This is the fixed housing of a lathe's live centre; 5,000 are needed a year. Heights run forward from its small end.

- Quill: Morse 4, 31.267 mm at height 101, taper 1:19.254.
- Needle bearing ring, 24 × 20 long, at 60 to 80, fitted from the front. Load: 3.0 kN sideways.
- Taper roller bearing cup, 55 × 13 wide, its back at 126, fitted from the front. Load: 6.1 kN sideways, acting at 139.5, and 5.9 kN rearward. Its cage needs free room behind.
- A spindle turns inside: 16 mm in the needles, 23.5 mm from there to 121, widening to 30 mm at the cup.
- Cap: M58 × 1.5 spigot, 9 long, seating on the front face at 152.
- Plug in the small end: M16 × 1, 10 long, with a 60° cone 18 across at the face, passing on 5 kN of ejecting force.
- Both bearings must come out with a puller.
- At most 75 mm across.

The slim shank and wide head decide the blank. Bar of 70 mm would weigh about 4.6 kg for a 0.7 kg part, so I drop forge it in 42CrMo4, then turn it, induction harden the taper and grind.

The head is 65 mm across, leaving 2.5 mm between cap thread and grooves. A 48 mm pocket behind the cup gives a shoulder 3.5 mm wide, with room for cage, grease and puller. From there a 24.5 mm passage lets the needle ring in. Both seats are ground from the front in one holding, so they line up.

At the needle seat's relief the taper's wall is 2.4 mm. A 30.6 mm neck ahead of the taper lets the wheel run out. There the cup's 6.1 kN on a 34 mm lever gives 125 MPa, and a 4 mm radius leads into the head. The 60° seats in both mouths carry the part for grinding the taper; the rear one also takes the plug's cone.

The model, in CadQuery:

```python
"""Body."""

from math import radians, tan
import cadquery as cq

FRONT_D = 55
NEEDLE_D = 24
NEEDLE_W = 20
HOLE_M6 = -0.012
HOLE_P6 = -0.035
EDGE = 0.5
CENTRE_SLOPE = tan(radians(30))  # of the 60 degree centre seats, DIN 332
PLUG_PROUD = 1.5
PLUG_D, PLUG_PITCH, PLUG_L = 16, 1, 10  # M16 x 1, ISO 261
TAIL_MOUTH_D = PLUG_D + 2  # the cone under the head seals in the tail's centre seat
GAUGE_D, GAUGE_L, TAPER = 31.267, 102.5, 1 / 19.254  # Morse 4 shank, ISO 296
GAUGE_Z = GAUGE_L - PLUG_PROUD  # the tailstock screw ejects the centre by the plug's crown
TAIL_D, TAIL_L, TAIL_R = 24.5, 6, 2
TAPER_Z0, TAPER_Z1 = 7, 104.5
TAPER_D0, TAPER_D1 = (GAUGE_D + (z - GAUGE_Z) * TAPER for z in (TAPER_Z0, TAPER_Z1))
NECK_D, NECK_Z, NECK_R = 30.6, 105.5, 4
HEAD_D, HEAD_Z0, HEAD_Z1 = 65, 110, 152
SHOULDER_D, SHOULDER_R = HEAD_D - 2 * EDGE, 4
LAND_Z0, LAND_Z1 = 115, HEAD_Z1 - EDGE
GROOVES, GROOVE_PITCH, GROOVE_R, GROOVE_DEPTH = 6, 4.5, 1.5, 1
GROOVES_Z = (LAND_Z0 + LAND_Z1) / 2
CAP_THREAD_D, CAP_PITCH, CAP_THREAD_L = 58, 1.5, 9  # M58 x 1.5, ISO 261
THREAD_Z = HEAD_Z1 - CAP_THREAD_L
FRONT_Z0, FRONT_SEAT_D = 126, FRONT_D + HOLE_P6  # the cup is pressed against a shoulder, so thrust tightens the bearing
FLOOR_Z, POCKET_D, POCKET_R = 120, 48, 1.5  # room for the cage, for grease and for a puller behind the cup
RELIEF_W, SEAT_RELIEF_W, RELIEF = 2 * CAP_PITCH, 1.5, 0.4  # run-outs for threading tool and wheel
PASSAGE_D = NEEDLE_D + 0.5  # the needle bearing goes in from the front
NEEDLE_Z0, NEEDLE_SEAT_D, LEAD_L = 60, NEEDLE_D + HOLE_M6, 1
NEEDLE_Z1 = NEEDLE_Z0 + NEEDLE_W
BORE_D, BORE_Z, DRILL_ANGLE = 21, NEEDLE_Z0 - 4, 140
BORE_TIP = BORE_D / 2 / tan(radians(DRILL_ANGLE / 2))
TAIL_BORE_D, TAIL_THREAD_L = PLUG_D - PLUG_PITCH, PLUG_L + 2 * PLUG_PITCH
HEAD_MOUTH_D = CAP_THREAD_D + 2  # both mouths are centre seats, on which the taper is ground


def rim(piece, d, z):
    """The circular edge of diameter d at height z."""
    return piece.edges("%CIRCLE").filter(
        lambda e: abs(2 * e.radius() - d) < 0.001
        and (e.Center() - cq.Vector(0, 0, z)).Length < 0.001)


body = (
    cq.Workplane("XZ")
    .polyline([
        (0, 0), (TAIL_D / 2, 0), (TAIL_D / 2, TAIL_L),
        (TAPER_D0 / 2, TAPER_Z0), (TAPER_D1 / 2, TAPER_Z1),
        (NECK_D / 2, NECK_Z), (NECK_D / 2, HEAD_Z0),
        (SHOULDER_D / 2, HEAD_Z0), (SHOULDER_D / 2, LAND_Z0 - EDGE),
        (HEAD_D / 2, LAND_Z0), (HEAD_D / 2, HEAD_Z1), (0, HEAD_Z1),
    ])
    .close()
    .revolve(360, (0, 0), (0, 1))
)
body = rim(body, TAIL_D, 0).fillet(TAIL_R)
body = rim(body, NECK_D, HEAD_Z0).fillet(NECK_R)
body = rim(body, SHOULDER_D, HEAD_Z0).fillet(SHOULDER_R)

groove_x = HEAD_D / 2 - GROOVE_DEPTH + GROOVE_R
grooves = (
    cq.Workplane("XZ", origin=(groove_x, 0, GROOVES_Z))
    .rarray(1, GROOVE_PITCH, 1, GROOVES)
    .circle(GROOVE_R)
    .revolve(360, (-groove_x, 0), (-groove_x, 1))
)

cavity = (
    cq.Workplane("XZ")
    .polyline([
        # Tail: plug thread and centre seat
        (0, 0), (TAIL_MOUTH_D / 2, 0),
        (PLUG_D / 2, (TAIL_MOUTH_D - PLUG_D) / 2 / CENTRE_SLOPE),
        (PLUG_D / 2, TAIL_THREAD_L), (TAIL_BORE_D / 2, TAIL_THREAD_L),
        (TAIL_BORE_D / 2, BORE_Z - BORE_TIP * (1 - TAIL_BORE_D / BORE_D)),
        # Shank: passage, needle bearing seat with lead-in and relief
        (BORE_D / 2, BORE_Z), (BORE_D / 2, NEEDLE_Z0),
        ((NEEDLE_D + RELIEF) / 2, NEEDLE_Z0),
        ((NEEDLE_D + RELIEF) / 2, NEEDLE_Z0 + SEAT_RELIEF_W),
        (NEEDLE_SEAT_D / 2, NEEDLE_Z0 + SEAT_RELIEF_W), (NEEDLE_SEAT_D / 2, NEEDLE_Z1),
        (PASSAGE_D / 2, NEEDLE_Z1 + LEAD_L), (PASSAGE_D / 2, FLOOR_Z),
        # Head: centre seat, cap thread, cup seat between two reliefs, grease pocket
        (POCKET_D / 2, FLOOR_Z), (POCKET_D / 2, FRONT_Z0),
        ((FRONT_D + RELIEF) / 2, FRONT_Z0),
        ((FRONT_D + RELIEF) / 2, FRONT_Z0 + SEAT_RELIEF_W),
        (FRONT_SEAT_D / 2, FRONT_Z0 + SEAT_RELIEF_W), (FRONT_SEAT_D / 2, THREAD_Z - RELIEF_W),
        ((CAP_THREAD_D + RELIEF) / 2, THREAD_Z - RELIEF_W),
        ((CAP_THREAD_D + RELIEF) / 2, THREAD_Z), (CAP_THREAD_D / 2, THREAD_Z),
        (CAP_THREAD_D / 2, HEAD_Z1 - (HEAD_MOUTH_D - CAP_THREAD_D) / 2 / CENTRE_SLOPE),
        (HEAD_MOUTH_D / 2, HEAD_Z1), (0, HEAD_Z1),
    ])
    .close()
    .revolve(360, (0, 0), (0, 1))
)

body = body.cut(grooves).cut(cavity)
body = rim(body, HEAD_D, HEAD_Z1).chamfer(EDGE)
body = rim(body, FRONT_SEAT_D, THREAD_Z - RELIEF_W).chamfer(EDGE)
body = rim(body, PASSAGE_D, FLOOR_Z).chamfer(LEAD_L)
body = rim(body, POCKET_D, FLOOR_Z).fillet(POCKET_R)

result = body
```
